The lower frame of a test aircraft is kept square by diagonal tubes. This part ties the end of one diagonal to a side rail.

- Datum: the point on the rail's axis under the line of the diagonal. X runs along the rail, Z is up.
- The rail is a 6 mm tube that passes right through.
- The diagonal is also a 6 mm tube. Its axis is level, 3 mm above the rail's, and runs inward at 45° toward -X. Its square end lies 11.8 mm from the datum, measured along it.
- Another clamp occupies the rail from X = +17 mm onward.
- The diagonal pushes or pulls with up to 30 N.
- Both tubes must come free with hand tools, and the part must slide along the rail for a new frame width.
- Quantity: two a year.

With their axes only 3 mm apart in height, the two 6 mm tubes would cut into each other if the diagonal ran on. Its seat is therefore blind. It ends 10.8 mm from the datum, 1 mm behind the tube's end, and finishes in the drill's point so that it can be reamed.

The part is two slit clamps in one ABS print. The rail clamp is 40 mm long and lies almost wholly on the diagonal's side, from X = -38 to +2 mm, clear of the next clamp. Two screws close it. The diagonal's block holds about 32 mm of tube and has one screw near its mouth.

It is printed on its front face, so both 0.8 mm slits stand upright and need no support. The step where the block rises over the rail clamp slopes at 45°, so that it prints without support. Both bores are reamed to 6 mm.

The part in CadQuery (millimetres):

```python
"""Low brace joiner."""

import math
import cadquery as cq

RAIL_D = 6
BRACE = 740
RAIL_Y = 270
BRACE_ANGLE = 45
BRACE_LOW = 3
SLIT, LEAD_IN = 0.8, 0.5
ROOF = 52  # degrees from upright of a lying bore's pointed roof
CLEAR_D = 3.4
PILOT_D = 2.5
SEAT_DRILL = RAIL_D - 0.2  # goes before the reamer in a tube's seat
PINCH_OFF = 5.5  # from a tube's axis to its pinch screws
CLAMP_FRONT, CLAMP_BACK = 10, 8
JOINER_X, JOINER_Z, JOINER_SCREWS = (-2, 38), (-9, 8), (4, 32)
BLOCK_END, BLOCK_SIDES, BLOCK_H, BLOCK_SCREWS = 44, (-17, 9), 18, (15, 36)
BLOCK_FLOOR = RAIL_Y * math.sqrt(2) - BRACE / 2 - 1  # the low joiner's bore is blind, and ends just behind its tube


def block(x, y, z):
    """A box between the limits x, y and z."""
    return cq.Workplane(origin=(x[0], y[0], z[0])).box(x[1] - x[0], y[1] - y[0], z[1] - z[0], centered=False)


def bore(profile, z):
    """A round bore along X at height z, from its (x, radius) profile."""
    return cq.Workplane(origin=(0, 0, z)).polyline(profile).close().revolve(360, (0, 0, 0), (1, 0, 0))


def pinch_holes(points, top, jaw, depth):
    """Clearance through the jaw, and a pilot for the thread-forming screw beyond it."""
    face = cq.Workplane(origin=(0, 0, top)).pushPoints(points)
    return face.circle(PILOT_D / 2).extrude(-depth).union(face.circle(CLEAR_D / 2).extrude(-jaw, combine=False))


def on_brace(along, across):
    """A point of a joiner, measured along and across its brace from where that crosses the rail."""
    c, s = math.cos(math.radians(BRACE_ANGLE)), math.sin(math.radians(BRACE_ANGLE))
    return along * c - across * s, along * s + across * c


def drill_point(d):
    """Length of a 118 degree drill's cone."""
    return d / 2 / math.tan(math.radians(59))


near, far = BLOCK_SIDES
outline = [(JOINER_X[0], CLAMP_BACK), *(on_brace(along, across) for along, across in
                                        ((8 - near, near), (BLOCK_END, near), (BLOCK_END, far), (7, far)))]
top = BRACE_LOW + BLOCK_H / 2
radius = RAIL_D / 2

# a rail clamp with a second clamp for a brace tube
joiner = block(JOINER_X, (-CLAMP_FRONT, CLAMP_BACK), JOINER_Z)
joiner = joiner.union(cq.Workplane(origin=(0, 0, top - BLOCK_H)).polyline(outline).close().extrude(BLOCK_H))
gusset = (  # a gusset between the two clamps
    cq.Workplane(origin=(JOINER_X[1], CLAMP_BACK, top - BLOCK_H))
    .polyline([(-7, 0), (0, 0), (0, 7)]).close()
    .extrude(JOINER_Z[1] - top + BLOCK_H)
)
joiner = joiner.union(gusset)

# the brace's clamp; its blind bore ends in the drill's point
brace_bore = bore([
    (BLOCK_FLOOR - drill_point(SEAT_DRILL), 0),
    (BLOCK_FLOOR, SEAT_DRILL / 2),
    (BLOCK_FLOOR, radius),
    (BLOCK_END - LEAD_IN, radius),
    (BLOCK_END, radius + LEAD_IN),
    (BLOCK_END, 0),
], BRACE_LOW)
brace_slit = block((BLOCK_FLOOR, BLOCK_END), (0, far), (BRACE_LOW - SLIT / 2, BRACE_LOW + SLIT / 2))
for tool in (brace_bore, brace_slit):
    joiner = joiner.cut(tool.rotate((0, 0, 0), (0, 0, 1), BRACE_ANGLE))
joiner = joiner.cut(pinch_holes([on_brace(along, PINCH_OFF) for along in BLOCK_SCREWS[1:]], top, BLOCK_H / 2, BLOCK_H))

# the rail's clamp: bore along X, slit to the front, and pinch holes from the top
rail_bore = bore([
    (JOINER_X[0], 0),
    (JOINER_X[0], radius + LEAD_IN),
    (JOINER_X[0] + LEAD_IN, radius),
    (JOINER_X[1] - LEAD_IN, radius),
    (JOINER_X[1], radius + LEAD_IN),
    (JOINER_X[1], 0),
], 0)
joiner = joiner.cut(rail_bore)

# the point of a teardrop, on the side of a tube's seat that is printed last
slope = math.radians(ROOF)
x, y = radius * math.sin(slope), radius * math.cos(slope)
roof = (
    cq.Workplane("YZ", origin=(JOINER_X[0], 0, 0))
    .polyline([(x, -y), (radius / math.sin(slope), 0), (x, y)]).close()
    .extrude(JOINER_X[1] - JOINER_X[0])
)
joiner = joiner.cut(roof)
joiner = joiner.cut(block(JOINER_X, (-CLAMP_FRONT, 0), (-SLIT / 2, SLIT / 2)))
joiner = joiner.cut(pinch_holes([(at, -PINCH_OFF) for at in JOINER_SCREWS],
                                JOINER_Z[1], JOINER_Z[1], JOINER_Z[1] - JOINER_Z[0]))

# the low block's step over the rail clamp slopes, so that it prints
step = (
    cq.Workplane("YZ")
    .polyline([(0, JOINER_Z[1]), (CLAMP_BACK, JOINER_Z[1]), (CLAMP_BACK + top - JOINER_Z[1], top), (0, top)]).close()
    .extrude(BLOCK_END, both=True)
)
joiner = joiner.cut(step)

# the brace leans towards -X
result = joiner.mirror("YZ")
```
